- Stands upright round one propeller of a toy quadcopter. It keeps ceilings and floors off the blades, and the craft stands on it.
- Datum: centre of the propeller's level guard ring.
- The ring is a round rod of 2.6 mm on a 147 mm circle. At two opposite points, collars leave 5.4 mm of bare rod to hold.
- The propeller turns inside the ring, 133 mm across, reaching 6.2 mm above the datum.
- The craft's belly lies 49.5 mm below the datum and needs at least 20 mm to the floor.
- Overall height may not exceed 170 mm.
- Load: a touchdown of 1.4 N upward at the lowest point.
- Pupils replace it by hand, without tools. Expect knocks at 0 °C.
- Quantity: 200,000 a year.

A hoop that pupils stretch over a ring has to be springy, so it is moulded in PP, flat and in one piece with its clips. The grade must be an impact copolymer: plain homopolymer turns brittle near 0 °C, and a knock could snap it.

The rod is 2.4 mm thick on a 149 mm circle. It stands 151.4 mm high and leaves 26 mm under the belly. Taken as a half-ring hinged at the clips, the touchdown bends it by 0.18 x 1.4 x 74.5 = 19 N mm. On a section modulus of 1.36 mm³ that is 14 MPa, against a yield near 25.

The clips sit at the two bare places. Each is 5 mm long, so it has 0.2 mm to spare at either collar. The bore is 2.7 mm and the mouth 2.0 mm, so the 2.6 mm rod must spring it open by 0.6 mm. The mouths face the hoop's centre and flare at the entry. The hoop is pulled wide past the ring, and its own spring then helps to close it on the rod.

The model, in CadQuery:

```python
"""Hoop."""

import cadquery as cq

PLAY = 0.1
RING_R = 73.5
ROD = 2.6
HOOP_R = 74.5
HOOP_ROD = 2.4
CLIP, CLIP_LONG, CLIP_MOUTH = 4.8, 5, 2


def make_hoop():
    """Drawn flat, as moulded, about the guard ring's centre; on the craft x is vertical. Each clip opens toward the middle."""
    hoop = cq.Workplane(obj=cq.Solid.makeTorus(HOOP_R, HOOP_ROD / 2)).rotate((0, 0, 0), (0, 0, 1), 45)

    seats = cq.Workplane("XY", origin=(0, 0, -CLIP_LONG / 2)).polarArray(RING_R, 90, 360, 2)
    clips = seats.circle(CLIP / 2).extrude(CLIP_LONG)
    rods = seats.circle((ROD + PLAY) / 2).extrude(CLIP_LONG, combine=False)
    hoop = hoop.union(clips).cut(rods)

    mouth = (
        cq.Workplane("XY", origin=(RING_R, 0, -CLIP_LONG))
        .polyline([(0, CLIP_MOUTH / 2), (-1.3, CLIP_MOUTH / 2), (-4, CLIP_MOUTH), (-4, -CLIP_MOUTH), (-1.3, -CLIP_MOUTH / 2), (0, -CLIP_MOUTH / 2)])
        .close()
        .extrude(2 * CLIP_LONG)
    )
    for angle in (90, 270):
        hoop = hoop.cut(mouth.rotate((0, 0, 0), (0, 0, 1), angle))
    return hoop


result = make_hoop()
```
